The front roof of a toy quadcopter is a separate cover that lies flush in the upper shell and carries nothing but handling. Its seat, with heights from the belly and y toward the tail, runs from y −63.5 to 5.7, about 48 mm wide, 1.05 mm under a faceted roof whose flat crown is about 27 mm wide and rises from z 30 at the nose to z 45.7 at y −14; behind a ledge 1.5 mm wide the shell is open except for two bars, 1.35 mm thick, with tops at z 34.3 (y −44) and z 36.3 (y −3), through which 1.7 × 5 mm screws come from below. Power leads pass underneath up to z 43 at y −15. Yearly need: 100,000.

With only handling to bear, a 1.0 mm skin is enough. It follows the roof's facets and fills the 1.05 mm seat. I mould it in ABS, which takes the screws directly and leaves the outside free of heads.

The outline stays 0.2 mm inside the seat all round, so the cover drops in without rubbing and the gap looks even.

Two round bosses, 3.7 mm across at the tip, reach down to the bars and land on them. Tightening a screw then pulls boss against bar and does not bend the skin. The 5 mm screw loses 1.35 mm in the bar and has 3.65 mm of thread. The front boss is short, so its pilot is 4.6 mm deep and stops more than 1 mm under the outer face. The rear boss is about 8 mm tall; its pilot runs 7.5 mm deep, which also cores out most of the thick root and so lessens the sink above it. The wall left round either pilot is still 1.3 mm at the root, against a skin of 1.0 mm, so a faint sink mark can show over both bosses; a fine texture on the outside hides it.

The part in CadQuery (millimetres):

```python
"""Canopy."""

import math
import cadquery as cq

WALL = 1.0
CORE_DRAFT = 0.6  # hidden ribs, bosses and bores
PLAY = 0.2
SEAM = 22  # height at which the upper and lower shells part
SCREW_L = 5
PILOT_D = 1.3
BOSS_D = 3.7
PLAN = (-64.9, 22.4, 29.5, 21.6, 60, 62.3, 1.6)
FLANK = (-27, 32)  # the straight part of each side
ROOF = [(-66, 29, 14.2, 21), (-53, 36.8, 13.6, 31), (-40, 41.8, 13.3, 35.5), (-27, 44.6, 13.2, 38), (-14, 45.7, 13.4, 39), (-1, 45.2, 13.9, 38),
        (12, 43.8, 14.7, 35.5), (25, 41.5, 15.7, 33), (38, 38.5, 17, 32), (51, 35, 18.4, 37), (64, 31.2, 19.9, 48)]
TOP = 50  # above everything on the body
CANOPY = [(16.2, -63.5), (22.7, -34), (24.2, -1), (14, 5.7)]  # nose corner, a point of the side, rear corner, corner on the crown
CANOPY_GAP = 0.2
CANOPY_BARS = [(-44, 34.3), (-3, 36.3)]  # y and top of the bars that the canopy is screwed to


def peg(d, y, tip, root, draft=CORE_DRAFT):
    """A round peg, d across at its tip and wider toward its root."""
    length = abs(root - tip)
    root_r = d / 2 + length * math.tan(math.radians(draft))
    return cq.Workplane(obj=cq.Solid.makeCone(d / 2, root_r, length, cq.Vector(0, y, tip), cq.Vector(0, 0, root - tip)))


def lead_in(d, y, mouth, way, size=0.3):
    """Chamfers the mouth of a bore that runs from there along way * z."""
    return cq.Workplane(obj=cq.Solid.makeCone(d / 2 + size, d / 2 - size, 2 * size, cq.Vector(0, y, mouth), cq.Vector(0, 0, way)))


def roof(depth=0.0):
    """All that lies this far or more under the crown and its two side facets."""
    sections, reach = [], PLAN[2] + 2
    for k, (y, z, crown, slope) in enumerate(ROOF):
        before, after = ROOF[max(k - 1, 0)], ROOF[min(k + 1, len(ROOF) - 1)]
        drop = depth * math.hypot(1, (after[1] - before[1]) / (after[0] - before[0]))
        z, crown = z - drop, crown - drop * math.tan(math.radians(slope / 2))
        half = [(reach, 0), (reach, z - (reach - crown) * math.tan(math.radians(slope))), (crown, z)]
        points = [cq.Vector(x, y, h) for x, h in half] + [cq.Vector(-x, y, h) for x, h in reversed(half)]
        sections.append(cq.Wire.makePolygon(points, close=True))
    return cq.Workplane(obj=cq.Solid.makeLoft(sections))


def canopy_plan(z, grow=0.0):
    (x0, y0), (x1, y1), (x2, y2), (x3, y3) = CANOPY
    nose, side, rear, crown = (x0 + 0.75 * grow, y0 - grow), (x1 + grow, y1), (x2 + grow, y2 + grow / 2), (x3 + 0.3 * grow, y3 + grow)
    flip = lambda p: (-p[0], p[1])
    return (
        cq.Workplane("XY", origin=(0, 0, z))
        .moveTo(*nose)
        .threePointArc(side, rear)
        .lineTo(*crown)
        .lineTo(*flip(crown))
        .lineTo(*flip(rear))
        .threePointArc(flip(side), flip(nose))
        .close()
    )


def make_canopy():
    part = canopy_plan(SEAM + 2, -CANOPY_GAP).extrude(TOP - SEAM - 2).intersect(roof()).cut(roof(WALL))
    boss_limit = roof(WALL / 2)
    for y, z in CANOPY_BARS:
        bottom = z + SCREW_L - 0.4 if y < FLANK[0] else z + 7.5
        part = (
            part.union(peg(BOSS_D, y, z, TOP).intersect(boss_limit))
            .cut(peg(PILOT_D - 0.05, y, bottom, z))
            .cut(lead_in(PILOT_D, y, z, 1, PLAY))
        )
    return part


result = make_canopy()
```
